Vacuum boosters leave the works with inlet and outlet shut, so that the chamber stays clean and can be leak-tested. Design the piece that shuts one port.

- Port: ISO-F160 flange, 225 mm outside, with a central recess 153 across and 4.5 deep. Eight tapped M10 holes on a 200 circle straddle its centre lines.
- The flange's face is flat and has no seal groove. The seal is an O-ring of 160 × 5.3 mm.
- The piece must find the port's centre by itself.
- Load: 1 bar from outside with the chamber evacuated.
- Room: beside the inlet a valve lid begins 113 mm from the port's centre.
- Indoors and in transit.
- 600 a year, two per pump.

A flat disc is enough for 1 bar, so I turn it from S235 plate and drill eight holes of 11 mm. It is 225 mm across, like the flange, and so stays 0.5 mm clear of the valve lid.

A spigot of 152.7 mm enters the 153 recess and centres the disc. It is only 2 mm high in a recess of 4.5, so the flat faces meet first.

The port has no groove, so the disc carries one, 7 mm wide and 4 deep. This squeezes the 5.3 mm cord by about a quarter. The groove starts at 160 mm, outside the recess, and ends at 174, well inside the bolt holes.

The disc is 12 mm thick. Supported at the recess's edge, it sees about 1.24 × 0.1 × (76.5/12)² = 5 MPa, so stiffness and strength are ample. The outer edge is rounded by 4 mm.

CAD program (build123d, mm):

```python
"""Port blank."""

from math import cos, radians, sin
from build123d import *

BREAK = 0.5
CHAMFER = 1
ISO160 = dict(d=225, t=12, recess=153, circle=200, bolts=8, bolt=10, tap=20.5, ring=160)  # ISO 1609, ISO-F160; t is the blank's
BLANK_EDGE = 4
BLANK_SPIGOT, BLANK_PLAY = 2, 0.3
SLEEVE_CORD, THIN_CORD, CORD, PORT_CORD = 1.8, 2.65, 3.55, 5.3  # cords of ISO 3601 O-rings, squeezed 22 to 25% in the grooves below
GROOVES = {SLEEVE_CORD: (2.4, 1.4), THIN_CORD: (3.6, 2.0), CORD: (4.8, 2.7), PORT_CORD: (7.0, 4.0)}  # width and depth
CLEAR = {4: 4.5, 5: 5.5, 6: 6.6, 8: 9, 10: 11, 12: 13.5}
DRILL_POINT = 0.3


def polar(r, angle, about=(0, 0)):
    return (about[0] + r * cos(radians(angle)), about[1] + r * sin(radians(angle)))


def circle_of(d, n, start=None, about=(0, 0)):
    """Places on a bolt circle; they straddle the centre lines unless a start is given."""
    return [polar(d / 2, (180 / n if start is None else start) + 360 * k / n, about) for k in range(n)]


def outline(points, plane=Plane.XY):
    """A closed outline; a third number rounds that corner, or chamfers it if it is negative."""
    with BuildSketch() as sketch:
        with BuildLine():
            Polyline(*[p[:2] for p in points], close=True)
        make_face()
        for u, v, size in (p for p in points if len(p) > 2):
            corner = sketch.vertices().sort_by_distance((u, v, 0))[0]
            if size > 0:
                fillet(corner, size)
            else:
                chamfer(corner, -size)
    return plane * sketch.face()


def half_section(points):
    """A sketch of (radius, z), to revolve about Z."""
    return outline(points, Plane.XZ)


def turned(points):
    """A round boss or cutter, to be placed on a piece."""
    with BuildPart() as part:
        revolve(half_section(points))
    return part.part


def placed(tool, faces, places):
    """Copies at places on one face, or on each of several."""
    return [face * Pos(*p) * tool for face in ([faces] if isinstance(faces, Plane) else faces) for p in places]


def cut(tools):
    add(tools, mode=Mode.SUBTRACT)


def drill(faces, places, d, depth, point=False, counterbore=None):
    """Holes from a face into the piece behind it; a blind one ends flat, or in the drill's point if point is set. counterbore: (diameter, depth)."""
    mouth = [(counterbore[0] / 2, 0), (counterbore[0] / 2, -counterbore[1]), (d / 2, -counterbore[1])] if counterbore else [(d / 2, 0)]
    cut(placed(turned([(0, 0), *mouth, (d / 2, -depth), (0, -depth - DRILL_POINT * d * point)]), faces, places))


def ring_groove(face, bore, cord):
    """A face groove for an O-ring."""
    wide, deep = GROOVES[cord]
    cut(face * turned([(bore / 2, 0), (bore / 2 + wide, 0), (bore / 2 + wide, -deep), (bore / 2, -deep)]))


def level(z):
    return Plane.XY.offset(z)


UNDERSIDE = Plane((0, 0, 0), x_dir=(1, 0, 0), z_dir=(0, 0, -1))


def flange_holes(flange):
    return circle_of(flange["circle"], flange["bolts"])


flange = ISO160

r, t, lip = flange["d"] / 2, flange["t"], (flange["recess"] - BLANK_PLAY) / 2
with BuildPart() as part:
    revolve(half_section([(0, -BLANK_SPIGOT), (lip, -BLANK_SPIGOT, -BREAK), (lip, 0), (r, 0, -CHAMFER), (r, t, BLANK_EDGE), (0, t)]))
    ring_groove(UNDERSIDE, flange["ring"], PORT_CORD)
    drill(level(t), flange_holes(flange), CLEAR[flange["bolt"]], t)

result = part.part
```
